A honing stone 102 mm long, 10 mm wide and 7 mm high is cemented to this part, which rocks on an arm so that the stone lies flat on a cylinder wall, in bores of 51 to 177 mm. From the 3 mm rivet it rocks on, the stone's base lies 8.5 mm outward. The arm's fork, 13.2 mm wide, sits inside. Three of these close up round the tool's axis, 120 degrees apart, with their rivets 8.8 mm from it, and must not touch each other. The wall presses the stone with 20 N and drags it sideways with 7.5 N, wet with oil or kerosene. A year's tools take 60,000.

A folded channel gives a flat bed for the stone and two cheeks for the rivet from one blank. I use 0.8 mm DC01, soft enough for tight folds, pierced and blanked in a compound die, folded on a multi-slide and zinc plated.

The channel is 15.2 mm wide, so 13.6 mm inside, which leaves 0.2 mm each side of the fork. That width sets how deep the cheeks may go: with three at 120 degrees, a cheek 7.6 mm off centre must end at least 7.6 / tan 60° = 4.4 mm from the tool's axis. Mine end 5 mm from it. They are triangular, 13 mm deep at the rivet and shallow at the ends.

The web is sunk between two lips 0.8 mm high, which hold the stone against the drag along with the cement and leave 6.2 mm of it proud. The wall curves in toward the lips, so in a 51 mm bore they touch it once about 5.4 mm has worn off the stone's middle. At 103 mm the holder backs the stone's whole length.

The part in CadQuery (millimetres):

```python
"""Stone holder. A channel whose web lies sunk between two lips, with triangular cheeks."""

from math import cos, radians, sin
import cadquery as cq

EDGE = 0.5  # broken edges
EYE_D = 3.2
HOLDER_T, HOLDER_L, HOLDER_W, HOLDER_BEND = 0.8, 103, 15.2, 0.4
WEB_Z, LIP_ANGLE, LIP_FLAT = 8.5, 35, 0.85
CHEEK_END_Z, CHEEK_TIP_Z, CHEEK_ROUND = 6.7, -4.4, 25
LIP_ROUND = HOLDER_BEND + HOLDER_T
LIP_W = (HOLDER_BEND + LIP_ROUND) * sin(radians(LIP_ANGLE)) + LIP_FLAT * cos(radians(LIP_ANGLE)) + LIP_ROUND
WEB_W = HOLDER_W - 2 * LIP_W

end = HOLDER_L / 2
s, c = sin(radians(LIP_ANGLE)), cos(radians(LIP_ANGLE))

# centres of the two bends
rise_y, rise_z = WEB_W / 2, WEB_Z + HOLDER_BEND
lip_y = HOLDER_W / 2 - LIP_ROUND
lip_z = rise_z - (HOLDER_BEND + LIP_ROUND) * c + LIP_FLAT * s

channel = (
    cq.Workplane("YZ")
    .moveTo(0, WEB_Z)
    .lineTo(rise_y, WEB_Z)
    .tangentArcPoint((rise_y + HOLDER_BEND * s, rise_z - HOLDER_BEND * c), relative=False)
    .lineTo(lip_y - LIP_ROUND * s, lip_z + LIP_ROUND * c)
    .tangentArcPoint((lip_y + LIP_ROUND, lip_z), relative=False)
    .lineTo(lip_y + LIP_ROUND, CHEEK_TIP_Z)
    .lineTo(lip_y + HOLDER_BEND, CHEEK_TIP_Z)
    .lineTo(lip_y + HOLDER_BEND, lip_z)
    .tangentArcPoint((lip_y - HOLDER_BEND * s, lip_z + HOLDER_BEND * c), relative=False)
    .lineTo(rise_y + LIP_ROUND * s, rise_z - LIP_ROUND * c)
    .tangentArcPoint((rise_y, WEB_Z - HOLDER_T), relative=False)
    .lineTo(0, WEB_Z - HOLDER_T)
    .close()
    .extrude(end, both=True)
    .mirror("XZ", union=True)
)

cheek = (
    cq.Workplane("XZ")
    .polyline([
        (0, CHEEK_TIP_Z),
        (end, CHEEK_END_Z),
        (end, 2 * WEB_Z),
        (-end, 2 * WEB_Z),
        (-end, CHEEK_END_Z),
    ])
    .close()
    .extrude(HOLDER_W, both=True)
    .edges("|Y").edges(">>Z[1]").fillet(EDGE)
    .edges("|Y").edges("<Z").fillet(CHEEK_ROUND)
)
eye = cq.Workplane("XZ").circle(EYE_D / 2).extrude(HOLDER_W, both=True)

result = channel.intersect(cheek).cut(eye)
```
